A lift-off cover leaves a gap beside the fins it encloses. One such part on each wall narrows it. Datum: the wall's inner face is y 0 and the fins lie toward −y; x 0 is the middle of the gap between two fin packs; z 0 is the plate under them; mm.

- Fins: side face at y −6.3, 124.5 high. The packs are 4 apart.
- Fin channels are 2.15 wide; the leak beside the fins should be narrower than that, without touching.
- The cover's roof bend starts at z 147.
- A cross baffle over the fins ends at y −5.7, and its end should be nearly closed off.
- The cover is lowered by hand and may come down a few millimetres off centre.
- The cover's wall is 1.5 mm aluminium 5052.
- Needed: 2,000 a year.

The strip has to stand off the wall by a set amount, and a joggle does that in one piece: a 20 mm flange on the wall, a 20° slope, and a land 24 wide beside the fins. The land's face is 5.2 from the wall, so 1.1 stays to the fins, half a channel, and 0.5 to the cross baffle. It covers the 4 mm gap between the packs and 10 mm of each pack.

Material is 1.5 mm 5052 like the wall, so it can be spot welded there and coated with the cover. It is laser cut and folded, 146 high, from 0.5 above the plate to just under the roof bend.

With 1.1 clearance a cover set down off centre would land on the fins. So the land starts 8 mm up from the strip's lower edge, and the slope's lower edge is cut at a slant that pushes the cover toward the middle. This costs some tightness at the foot: the leak is 4.8 wide at the strip's lower edge and narrows to 1.1 at the land. In the lowest 6 mm it is thus wider than a fin channel and misses the brief's limit; averaged over the fins' height it is about 1.25. To meet the limit, a piece of soft silicone foam must be stuck to the plate under the cut, from x −12 to 22, 5 wide and 1 clear of the fins. Its top follows the cut edge but stands 1.5 higher, 10 under the land and 2 at x 22, so the strip sinks into it at the end of its way down, when the cover is already centred. That leaves 6.3 − 5 = 1.3 open at the foot.

The part in build123d (millimetres):

```python
"""Side baffle; z = 0 is its lower edge, 0.5 above the plate."""

from math import radians, tan
from build123d import *

sheet_t, bend_r = 1.5, 1.5
bend_out = bend_r + sheet_t
seam_gap = 0.5
cover_h = 150
baffle_flange = 20
joggle, joggle_angle, land_w, lead_in_h = 3.7, 20, 24, 8
side_baffle_h = cover_h - bend_out - 2 * seam_gap


def sheet_section(*middle_line):
    """Section of bent sheet along its middle line."""
    with BuildSketch(mode=Mode.PRIVATE) as section:
        with BuildLine():
            FilletPolyline(*middle_line, radius=bend_r + sheet_t / 2)
        trace(line_width=sheet_t)
    return section.sketch


def side_baffle_line():
    """Middle line of a side baffle, from the land beside the fins to the flange on the wall at y = 0."""
    root, y = land_w / 2 + joggle / tan(radians(joggle_angle)), -sheet_t / 2
    return [(-land_w / 2, y - joggle), (land_w / 2, y - joggle), (root, y), (root + baffle_flange, y)]


line = side_baffle_line()
tip, knee, root, _ = [x for x, y in line]
with BuildPart() as baffle:
    with BuildSketch():
        add(sheet_section(*line))
    extrude(amount=side_baffle_h)
    # The joggle's slanted lower edge centres the cover on the fins
    with BuildSketch(Plane.XZ):
        Polygon((tip, 0), (root, 0), (knee, lead_in_h), (tip, lead_in_h), align=None)
    extrude(amount=joggle + sheet_t, mode=Mode.SUBTRACT)

result = baffle.part
```
